The left ankle housing of a powered leg frame links the ankle's drive hub to the fork that carries the foot, and passes 48 N m at peak; positions are from the ankle axis and the leg bar's mid-plane. The hub, a 45 mm cup with a 62 mm flange, six M4 threads and two 4 mm dowels on a 54 mm circle, seats 5 mm inboard with its lead on the axis in a 9 mm hole, the fork bolts on 10 mm inboard with four M6 screws on a 30 mm circle and a 5 mm dowel 15 mm above the axis, and a gear turns from 31 mm out. A stop block sits 38 mm up on two M3 screws, and with the toes 33° down the shank's keel must be stopped 36 to 46 mm behind the axis, where its flank lies 50 mm from the axis and slopes 5° down to the rear; five housings are needed a year, for dry indoor use.

Two bolted joints share one inner wall here, hub on one side and fork on the other. The hub's flange needs only a 5 mm floor, but M6 threads need more. The 44.9 mm pilot that centres the hub also covers the fork's screw circle, so making it 5 mm high gives those threads 10 mm of metal. Shared equally, 48 N m puts 48 / (4 × 0.015) = 800 N on each M6 screw, and the dowel fixes the angle.

The body is milled from 6061-T6 plate, 40 mm thick and 80 mm deep, with 4 mm end walls. A heel rises behind the flat top to about 47 mm and overhangs the rear wall by 6 mm. Its upper face has the keel's 5° slope, so the two meet flat, at about 48 / 0.038 = 1.3 kN. Fillets of 8.5 mm run into the heel on both sides.

The stop block's front screw threads through the 11 mm of metal above the window, and the rear one through the 5 mm roof of the hub's pocket.

The part in CadQuery (millimetres):

```python
"""Ankle housing left."""

import math
import cadquery as cq

ANKLE_STOPS = (-33, 28)
CLEAR = {3: 3.4, 4: 4.5, 5: 5.5, 6: 6.6}
SUNK_HEAD = 2.24  # ISO 10642 head, in diameters
DOWEL_SLIP = 0.03  # an ISO 8734 dowel is set in one piece with retaining compound, and slides in the others
BAR_T = 20
POCKET_R = 5.5
HUB_X = (-5, 19)
HUB_BORE = 45
FLANGE_CIRCLE, FLANGE_SCREWS, LEAD_HOLE = 54, 6, 9
BOLT_CIRCLE = 30
GEAR_DOWEL = (5, 16)
HOUSING_X, HOUSING_Y = (-10, 30), 40
ANKLE_TOP = 38
ANKLE_BOTTOM = -48
WINDOW, WINDOW_X = 54, 6
WALL = 4
BOSS_D, BOSS_X = HUB_BORE - 0.1, 0  # the pilot in the hub's mouth
STOP_SCREW_X = 25
ANKLE_STOP_SCREWS = (-34, 3)
ANKLE_STOP_TOP = 50
HEEL_R = 8.5
ANKLE_HEEL = (36, 46)

FLANGE_DOWELS = [(0, side * FLANGE_CIRCLE / 2) for side in (-1, 1)]


def stop_height(y, angle, reach):
    """Height at y of a plane that lies `reach` from the joint axis, and has come `angle` forward of level above it."""
    return (reach + y * math.sin(math.radians(angle))) / math.cos(math.radians(angle))


ROOM_Y = HOUSING_Y - WALL


def ankle_block():
    """The keel meets the heel on its top when the toes are furthest down."""
    y, (near, far) = HOUSING_Y, ANKLE_HEEL
    land = [(at, stop_height(at, sum(ANKLE_STOPS), ANKLE_STOP_TOP)) for at in (far, near)]
    under_heel = (y, ANKLE_TOP - (far - y))
    before_heel = (near - HEEL_R, ANKLE_TOP)
    middle = sum(HOUSING_X) / 2
    return (
        cq.Workplane("YZ", origin=(HOUSING_X[0], 0, 0))
        .polyline([(-y, ANKLE_TOP), (-y, ANKLE_BOTTOM), (y, ANKLE_BOTTOM), under_heel, (far, ANKLE_TOP), *land, before_heel])
        .close()
        .extrude(HOUSING_X[1] - HOUSING_X[0])
        .edges(
            cq.selectors.NearestToPointSelector((middle, *under_heel))
            + cq.selectors.NearestToPointSelector((middle, *before_heel))
        )
        .fillet(HEEL_R)
    )


def ankle_room():
    """The pocket for the hub, round the pilot."""
    y, top, bottom = ROOM_Y, ANKLE_TOP - 5, ANKLE_BOTTOM + WALL
    boss = cq.Workplane("YZ", origin=(HUB_X[0], 0, 0)).circle(BOSS_D / 2).extrude(BOSS_X - HUB_X[0])
    return (
        cq.Workplane("YZ", origin=(HUB_X[0], 0, 0))
        .polyline([(16 - y, top), (-y, top - 16), (-y, bottom), (y, bottom), (y, top)])
        .close()
        .extrude(HOUSING_X[1] - HUB_X[0])
        .edges("|X")
        .fillet(POCKET_R)
        .cut(boss)
    )


def housing_window():
    return (
        cq.Workplane("YZ", origin=(WINDOW_X, 0, 0))
        .rect(2 * (HOUSING_Y + BAR_T), WINDOW)
        .extrude(HOUSING_X[1] - WINDOW_X)
    )


def make_ankle_housing_left():
    housing = ankle_block().cut(ankle_room()).cut(housing_window())

    # Holes from the outer face, in (z, y)
    housing = (
        housing.copyWorkplane(cq.Workplane("ZY", origin=(HOUSING_X[0], 0, 0)))
        .polarArray(FLANGE_CIRCLE / 2, 0, 360, FLANGE_SCREWS)
        .cskHole(CLEAR[4], SUNK_HEAD * 4, 90)
        .pushPoints(FLANGE_DOWELS)
        .cskHole(4 + DOWEL_SLIP, 4.6, 90)
        # The torque gauges' lead and its plug pass on the joint's axis.
        .pushPoints([(0, 0)])
        .cskHole(LEAD_HOLE, LEAD_HOLE + 2, 90)
        # Four screws on a bolt circle, at 45 degrees.
        .rarray(BOLT_CIRCLE / math.sqrt(2), BOLT_CIRCLE / math.sqrt(2), 2, 2)
        .hole(6)
        .pushPoints([(BOLT_CIRCLE / 2, 0)])
        .cskHole(GEAR_DOWEL[0] + DOWEL_SLIP, GEAR_DOWEL[0] + 0.6, 90)
    )

    # Stop screws, from the top into the window
    return (
        housing.copyWorkplane(cq.Workplane("XY", origin=(0, 0, ANKLE_TOP)))
        .pushPoints([(STOP_SCREW_X, y) for y in ANKLE_STOP_SCREWS])
        .hole(3, ANKLE_TOP - WINDOW / 2)
    )


result = make_ankle_housing_left()
```
